Four cranks move one carrier round a 4 mm circle, so small errors in their throws and centres would make them bind. This part sits between the carrier and a guiding crank's bearing, and gives way instead.

- Carrier pocket: 20 mm bore, 6.5 mm deep, open downwards, with a 13 mm hole in its roof.
- Bearing: 16 mm outside, 5 mm wide, pushed in from below until flush with the pocket's mouth. Only its outer ring may be touched.
- Take up 0.08 mm in any sideways direction with about 5 N.
- Carry up to 12 N downwards from the carrier's preload and tipping.
- Stay put in the pocket without glue, at 1,200 rpm.
- Production: 9,000 a year.

The target is about 60 N/mm sideways. A plain rubber ring filling the 2 mm gap would be much stiffer, as rubber has to bulge somewhere to give. So the cup has a thin wall and six ribs, each 2.5 mm wide, with free space between them.

It is pressed from NBR at 50 Shore A, in a cavity with a slotted core. The stiffness is an estimate, to be measured on first parts.

The outside is 20.2 mm, so it grips the pocket. The ribs close to 15.7 mm and squeeze the bearing by 0.15 mm all round, which removes play. At the top they step inwards to 13 mm diameter and form a stop for the outer ring, which carries the vertical load. The stop is 0.15 mm lower than the seated bearing's top, so the bearing is lightly pressed that way too. A bevel at the mouth of each rib guides the bearing in.

The part in CadQuery (millimetres):

```python
"""Idler cup. Seat of an upper idler bearing, 50 Shore A: its ribs take up errors of throw and centre."""

import cadquery as cq

SMALL = (5, 16, 5)
CUP_SEAT, CUP_H, CUP_WALL, CUP_RIBS, CUP_RIB_W, CUP_SQUEEZE = 20, 6.5, 1.2, 6, 2.5, 0.15
LEDGE = 1.5

bore, seat, step = SMALL[1] / 2 - CUP_SQUEEZE, CUP_SEAT / 2, SMALL[2] - CUP_SQUEEZE
cup = cq.Workplane("XY").circle(seat + 0.1).circle(seat - CUP_WALL).extrude(CUP_H)
rib = (
    cq.Workplane("XZ")
    .polyline([(bore, 1), (bore + 0.6, 0), (seat - 0.5, 0), (seat - 0.5, CUP_H), (SMALL[1] / 2 - LEDGE, CUP_H),
               (SMALL[1] / 2 - LEDGE, step), (bore, step)])
    .close()
    .extrude(CUP_RIB_W / 2, both=True)
)
for i in range(CUP_RIBS):
    cup = cup.union(rib.rotate((0, 0, 0), (0, 0, 1), i * 360 / CUP_RIBS))

result = cup
```
